- Job: the pivot on which two crossing shear blades turn. It also sets the play between them.
- Datum: the face under the head, depths measured from it.
- Upper blade, which turns: 9 mm bore from 0 to 5.5 mm. The head sits in a recess 13 mm across and 2.5 mm deep, with a 0.5 mm corner radius.
- Lower blade, which holds the bolt: smooth 9 mm bore from 5.5 to 9 mm, then an M8 × 1 thread to 13.5 mm.
- An M8 × 1 thin nut, 4 mm high, follows against the lower blade.
- Side load between the blades: up to 6,000 N at 5.5 mm depth.
- Users take up wear with a screwdriver from the nut's side, and hold the setting while they tighten the nut.
- Damp sites. 200,000 a year.

The side load should cross on a plain shank, not on thread. The shank is 8.96 mm, a close fit in the 9 mm bores, and 7.5 mm long, so it reaches 2 mm into the lower blade. Mean shear is 6,000 / 63 = 95 MPa.

A 1 mm run-out of 7.35 mm diameter follows, then the M8 × 1 thread from 8.5 mm down to the tip at 19.5 mm. The tapped hole starts at 9 mm, so the bolt can still go 0.5 mm deeper as the faces wear.

The head is 12.5 mm across with a rim 2.3 mm high, which sinks into the recess under a low dome. The tip stands 2 mm beyond the nut and has a slot 1.2 mm wide and 1.6 mm deep, so a screwdriver can hold it while the nut turns.

I cold-head 23MnB4, roll the thread, harden to class 10.9, grind the shank and zinc-plate.

The model, in FreeCAD:

```python
"""Centre bolt. The head's bearing face is at z = 0."""

import math

import FreeCAD as App
import Part
from FreeCAD import Vector

BLADE_T = 8
THREAD_D, THREAD_PITCH = 8, 1
BORE_D = 9
RECESS_DEPTH = 2.5
BOLT_SEAT = BLADE_T - RECESS_DEPTH  # the bolt is turned in until its head bears here, and is then locked
BOLT_PLAY = 0.04  # across the shank
PILOT_L = 2
BOLT_HEAD_D, BOLT_HEAD_H, BOLT_HEAD_R = 12.5, 2.3, 0.4
DOME_D, DOME_STEP, DOME_H = 9.5, 0.3, 1.2
BLANK_D, BOLT_CHAMFER, SHOULDER_CHAMFER = THREAD_D - 0.65 * THREAD_PITCH, 0.6, 0.3
BOLT_HEAD = [(BOLT_HEAD_D / 2, 0), (BOLT_HEAD_D / 2, BOLT_HEAD_H), (DOME_D / 2, BOLT_HEAD_H), (DOME_D / 2 - DOME_STEP / 2, BOLT_HEAD_H + DOME_STEP)]
BOLT_SHOULDER_L, BOLT_L = BOLT_SEAT + PILOT_L, 19.5
DRIVE_W, DRIVE_DEPTH = 1.2, 1.6  # a slot in the tip, for an ISO 2380 screwdriver 1.0 x 5.5

shoulder, thread, neck, run_out = (BORE_D - BOLT_PLAY) / 2, THREAD_D / 2, BLANK_D / 2, -BOLT_SHOULDER_L - THREAD_PITCH

# the dome is a spherical cap, centred on the axis
top = BOLT_HEAD_H + DOME_H
rim_r, rim_z = BOLT_HEAD[-1]
dome_r = (rim_r**2 + (top - rim_z) ** 2) / (2 * (top - rim_z))
half_angle = math.asin(rim_r / dome_r) / 2
dome_mid = Vector(dome_r * math.sin(half_angle), 0, top - dome_r * (1 - math.cos(half_angle)))

points = [Vector(x, 0, z) for x, z in [
    (0, -BOLT_L), (thread - BOLT_CHAMFER, -BOLT_L), (thread, BOLT_CHAMFER - BOLT_L), (thread, run_out),
    (neck, run_out), (neck, -BOLT_SHOULDER_L - SHOULDER_CHAMFER), (shoulder, -BOLT_SHOULDER_L), (shoulder, 0), *BOLT_HEAD,
]]
apex = Vector(0, 0, top)
dome = Part.Arc(points[-1], dome_mid, apex).toShape()
axis = Part.LineSegment(apex, points[0]).toShape()
profile = Part.Face(Part.Wire(Part.makePolygon(points).Edges + [dome, axis]))
bolt = profile.revolve(Vector(0, 0, 0), Vector(0, 0, 1), 360)

# the two rims of the head are the longest edges
rims = sorted(bolt.Edges, key=lambda edge: edge.Length)[-2:]
bolt = bolt.makeFillet(BOLT_HEAD_R, rims)

drive = Part.makeBox(2 * THREAD_D, DRIVE_W, DRIVE_DEPTH, Vector(-THREAD_D, -DRIVE_W / 2, -BOLT_L))

result = bolt.cut(drive)
Part.show(result)
```
